A robot arm's shoulder servo swings with the upper arm; this bracket holds it and passes the load on. Datum: the output shaft, with z = 0 at the underside of the servo's ears and x along the case.

- Servo: x -10 to 30, y ±10, reaching back to z = -27. M4 ear holes at x = -14.5 and 34.5, y = ±5. It enters from +y.
- Pivot: on the shaft's line behind the case. A bearing's inner ring faces the bracket at z = -34.4 and takes an M3 screw.
- Next arm bracket: its flat back lies at x = 43.5, with M3 holes at y = 0, z = -15.5 and -1.5.
- Room: everything must stay within z = -35.5 and, on the -x side, swing inside a 45 mm radius.

The servo stalls at 1.5 N m, and pupils will stall it often. Dry indoor use, no welding. 3,000 a year.

Three neighbours sit on three faces: ears, rear pivot and the next bracket. One laser-cut blank of 5052-H32 gives a base beside the case, with two tabs bent up under the ears, a back wall behind the case and an end wall at x = 43.5. The +y side stays open for the servo.

The end wall's bend carries the whole arm. It is 22 mm wide, and in 3 mm sheet its section modulus is 22 × 3² / 6 = 33 mm³. Stall gives 1,500 / 33 = 45 MPa on average. The load enters unevenly, and I estimate 110 MPa at the edge. In 2 mm both would be 2.25 times higher, and the edge would yield.

Reliefs at the bends keep them from tearing into each other. The back wall's outer face is at z = -33.4. A 4.2 mm hole on the shaft's line takes a clinched M3 standoff that projects 1 mm to meet the bearing's inner ring, so no loose shim is needed.

The model, in CadQuery:

```python
"""Shoulder holder."""

import math

import cadquery as cq

T = 2  # plates and brackets, unless a piece has a thickness of its own; the inside bend radius is one thickness
M3_HOLE = 3.3
M4_HOLE = 4.4
SERVO_X = (-10, 30)
SERVO_W = 20
SERVO_MID = sum(SERVO_X) / 2
EAR_HOLES = [(SERVO_MID + a * 24.5, b * 5) for a in (-1, 1) for b in (-1, 1)]
HORN_TOP = 18.5
HORN_R = 7
FORK_W = 58
PIVOT_W = 4
PIVOT_FLANGE = 0.9
STANDOFF_D, STANDOFF = 4.2, 1  # a self-clinching M3 standoff stands this far out of a holder, against the inner ring
SERVO_AT = FORK_W / 2 - T - HORN_TOP  # from the middle of a fork to the ears of its servo
WALL_Z = -FORK_W / 2 - SERVO_AT - PIVOT_FLANGE + PIVOT_W + STANDOFF  # outer face of a holder's back wall
HOLDER_X, HOLDER_FLOOR, END_WALL = (-18, 38), -12.6, 43.5  # a holder's length, the inner face of its base, and the outer face of its end wall
SHOULDER_T, NECK_Z, RELIEF = 3, (-30, -8), 1.5  # the whole arm hangs on the bend of the end wall, which bears 110 MPa at its edge when the shoulder stalls


def outline(*corners):
    """A sketch through corners (x, y), or (x, y, radius) where they are rounded."""
    points = [c[:2] for c in corners]
    sketch = cq.Sketch().polygon(points + points[:1])
    for x, y, radius in (c for c in corners if len(c) == 3):
        sketch = sketch.reset().vertices(cq.selectors.NearestToPointSelector((x, y, 0))).fillet(radius)
    return sketch.reset()


def holes(sketch, points, d):
    return sketch.push(points).circle(d / 2, mode="s").reset()


def bend(start, end, out, up, t=T):
    """A right-angle bend on the edge start-end of a plate's outer face: it leaves along out and turns toward up."""
    start, end, out, up = cq.Vector(start), cq.Vector(end), cq.Vector(out), cq.Vector(up)
    normal, s = out.cross(up), math.sqrt(0.5)
    return (
        cq.Workplane(cq.Plane(origin=start, xDir=out, normal=normal))
        .moveTo(0, 0)
        .threePointArc((2 * t * s, 2 * t * (1 - s)), (2 * t, 2 * t))
        .lineTo(t, 2 * t)
        .threePointArc((t * s, 2 * t - t * s), (0, t))
        .close()
        .extrude((end - start).dot(normal))
    )


t = SHOULDER_T

(x0, x1), base = HOLDER_X, HOLDER_FLOOR - t
root, back, front, end = base + 2 * t, WALL_Z + 2 * t, -2 * t, END_WALL - 2 * t
tabs = ((x0, SERVO_X[0] - 0.4), (SERVO_X[1] + 0.4, x1))
wall, rise, r = (SERVO_X[0] - 1, SERVO_X[1] + 1), SERVO_W / 2, RELIEF - 0.1
nook = (front - 0.2 - NECK_Z[1]) / 2 - 0.05
far_end = [(x1, front - 0.2), (end - 1, front - 0.2, nook), (end - 1, NECK_Z[1], nook), (end, NECK_Z[1]), (end, NECK_Z[0]),
           (end - 2, NECK_Z[0], 1), (end - 2, back + RELIEF, 2), (wall[1], back + RELIEF, r)]

floor = outline((x0, front), (tabs[0][1], front), (tabs[0][1], front - RELIEF, r), (tabs[1][0], front - RELIEF, r), (tabs[1][0], front), (x1, front),
                *far_end, (wall[1], back), (wall[0], back), (wall[0], back + RELIEF), (wall[0] - 2, back + RELIEF), (x0, back + 5))
bracket = cq.Workplane("XZ").workplane(offset=-base).placeSketch(floor).extrude(-t)

for a, b in tabs:
    tab = outline((a, root), (b, root), (b, rise, 1.5), (a, rise, 1.5))
    tab = holes(tab, EAR_HOLES, M4_HOLE - 0.2)
    tab = holes(tab, [(x0 - 1.5, 0), (x1 + 1.5, 0)], 5)  # room for a screw's tip
    bracket = bracket.union(bend((a, base, front), (b, base, front), (0, 0, 1), (0, 1, 0), t))
    bracket = bracket.union(cq.Workplane("XY").placeSketch(tab).extrude(-t))

back_wall = outline((wall[0], root), (wall[1], root), (wall[1], rise + 0.5, 3), (wall[0], rise + 0.5, 3))
back_wall = holes(back_wall, [(0, 0)], STANDOFF_D)
back_wall = holes(back_wall, [(SERVO_MID, 0), (2 * SERVO_MID, 0)], M3_HOLE)
bracket = bracket.union(bend((wall[0], base, back), (wall[1], base, back), (0, 0, -1), (0, 1, 0), t))
bracket = bracket.union(cq.Workplane("XY").workplane(offset=WALL_Z).placeSketch(back_wall).extrude(t))

end_wall = outline((root, NECK_Z[0]), (rise, NECK_Z[0], 3), (rise, 4, 3), (root + 5, 4, 3), (root + 1.5, NECK_Z[1], 1.5), (root, NECK_Z[1]))
end_wall = holes(end_wall, [(0, z - SERVO_AT) for z in (-HORN_R, HORN_R)], M3_HOLE)
bracket = bracket.union(bend((end, base, NECK_Z[0]), (end, base, NECK_Z[1]), (1, 0, 0), (0, 1, 0), t))
bracket = bracket.union(cq.Workplane("YZ").workplane(offset=END_WALL).placeSketch(end_wall).extrude(-t))

result = bracket
```
